Links a plain motor shaft to a gearhead's sun pinion. Distances are forward from the motor's face.
- Motor shaft: 14 mm, tip at 30.
- Pinion: 10.03 mm shank, 11 long, its shoulder at 43; permanent joint.
- Ball bearing, 20 mm bore, from 27.5 to 34.5; pushed on from the motor's side.
- Seal for a 20 mm shaft, lip at about 25.5.
- Clamp collar, 17 mm bore, from 10.5 to 21.5. Its 2 mm locating pin, at 16, points inward to 7.3 mm from the axis.
- An 18 mm bore turns around the shaft ahead of 38.7.
- 13.2 N·m peak, reversing, 6000 rpm, without play; the motor must come off again.
- Oil on the pinion's side. 3,000 a year.

The collar can only grip the motor shaft if this shaft yields. Its rear end is therefore thinned to a 1.5 mm wall and sawn through both sides, 1 mm wide and 11.5 mm long. Tempered 42CrMo4 springs back when the screw is released.

The slits start behind the seal's track, so the ring under the lip stays whole. That track is hardened, and ground together with the 20 mm bearing seat. A 22 mm shoulder stops the bearing.

Inside, a 10 mm bore takes the pinion's shank with 0.03 mm interference. It is 12 mm deep, so the pinion seats on its shoulder. Behind it the bore is 14 mm, and the motor shaft ends 1 mm short of the step. The nose is 17 mm and turns freely in the 18 mm bore around it.

One 2.4 mm hole lets the collar's pin through with play, so the pin places the collar but carries no torque.

CAD program (CadQuery, mm):

```python
"""Input shaft. z = 0 is its front end, 43 mm ahead of the motor's face, and z runs back toward the motor.

The X_ stations and PLUG_Z count from the motor's face, negative forward.
"""

import math
import cadquery as cq

EDGE, LEAD_IN = 0.3, 0.5
RELIEF_W, RELIEF = 1.5, 0.4  # wheel run-out at ground shoulders: width, and depth on the diameter
HOUSING_L, RING_L, ADAPTER_L = 61.5, 6.5, 25
X_RING = -ADAPTER_L - RING_L
X_MOUNT = X_RING - HOUSING_L
GEAR_W, GEAR_MID = 15, 41.5  # width, and middle counted back from the gearhead's mounting face at X_MOUNT
INPUT_BEARING = (20, 32, 7)
SUN_W, SUN_SHANK_D, SUN_SHANK_L = GEAR_W + 1.5, 10, 11
X_SUN = X_MOUNT + GEAR_MID - GEAR_W / 2 - 0.5
INPUT_SEAT = 4
MOTOR_SHAFT_D = 14
PLUG_Z = -16
COLLAR_W = 11
CLAMP_D = 17
BALANCE_ANGLE = 292
COLLAR_PIN_HOLE = 2.4
X_COLLAR, X_INPUT = PLUG_Z - COLLAR_W / 2, X_SUN + SUN_W
NOSE_D, INPUT_SHOULDER_D, INPUT_SLIT = 17, 22, 1
INPUT_JOURNAL_D = INPUT_BEARING[0] + 0.007
INPUT_SHOULDER = X_RING + INPUT_SEAT - INPUT_BEARING[2] - X_INPUT
CLAMP_FROM = X_COLLAR - X_INPUT
INPUT_L, SUN_SEAT_L, SLIT_FROM = CLAMP_FROM + COLLAR_W + 1, SUN_SHANK_L + 1, CLAMP_FROM + 0.5
INPUT_OUTSIDE = [(NOSE_D - 1, 0), (NOSE_D, LEAD_IN), (NOSE_D, INPUT_SHOULDER - 1.5), (INPUT_SHOULDER_D, INPUT_SHOULDER - 1.5), (INPUT_SHOULDER_D, INPUT_SHOULDER),
                 (INPUT_JOURNAL_D, INPUT_SHOULDER), (INPUT_JOURNAL_D, CLAMP_FROM - 0.8), (INPUT_BEARING[0] - 0.6, CLAMP_FROM), (CLAMP_D - 0.02, CLAMP_FROM),
                 (CLAMP_D - 0.02, INPUT_L - EDGE), (CLAMP_D - 2 * EDGE, INPUT_L)]
INPUT_BORE = [(SUN_SHANK_D + 2 * EDGE, 0), (SUN_SHANK_D, EDGE), (SUN_SHANK_D, SUN_SEAT_L), (MOTOR_SHAFT_D, SUN_SEAT_L), (MOTOR_SHAFT_D, INPUT_L - 0.4), (MOTOR_SHAFT_D + 0.8, INPUT_L)]
INPUT_GROOVE_D = INPUT_BEARING[0] - RELIEF


def polar(r, angle):
    return r * math.cos(math.radians(angle)), r * math.sin(math.radians(angle))


def at_nose_corner(edge):
    return (edge.geomType() == "CIRCLE" and abs(edge.radius() - NOSE_D / 2) < 1e-4
            and abs(edge.Center().z - (INPUT_SHOULDER - 1.5)) < 1e-4)


shaft = (
    cq.Workplane("XZ")
    .polyline([(d / 2, z) for d, z in INPUT_OUTSIDE + INPUT_BORE[::-1]])
    .close()
    .revolve(360, (0, 0, 0), (0, 1, 0))
    .edges()
    .filter(at_nose_corner)
    .fillet(0.8)
)

groove = (
    cq.Workplane("XY", origin=(0, 0, INPUT_SHOULDER))
    .circle(INPUT_GROOVE_D / 2 + 3)
    .circle(INPUT_GROOVE_D / 2)
    .extrude(RELIEF_W)
)
slit = cq.Workplane("XY", origin=(0, 0, SLIT_FROM)).rect(INPUT_SLIT, 2 * CLAMP_D).extrude(INPUT_L)
collar_pin_plane = cq.Plane(
    origin=(0, 0, CLAMP_FROM + COLLAR_W / 2), xDir=(0, 0, 1), normal=(*polar(1, BALANCE_ANGLE), 0)
)
pin_hole = cq.Workplane(collar_pin_plane).circle(COLLAR_PIN_HOLE / 2).extrude(CLAMP_D)

result = shaft.cut(groove).cut(slit).cut(pin_hole)
```
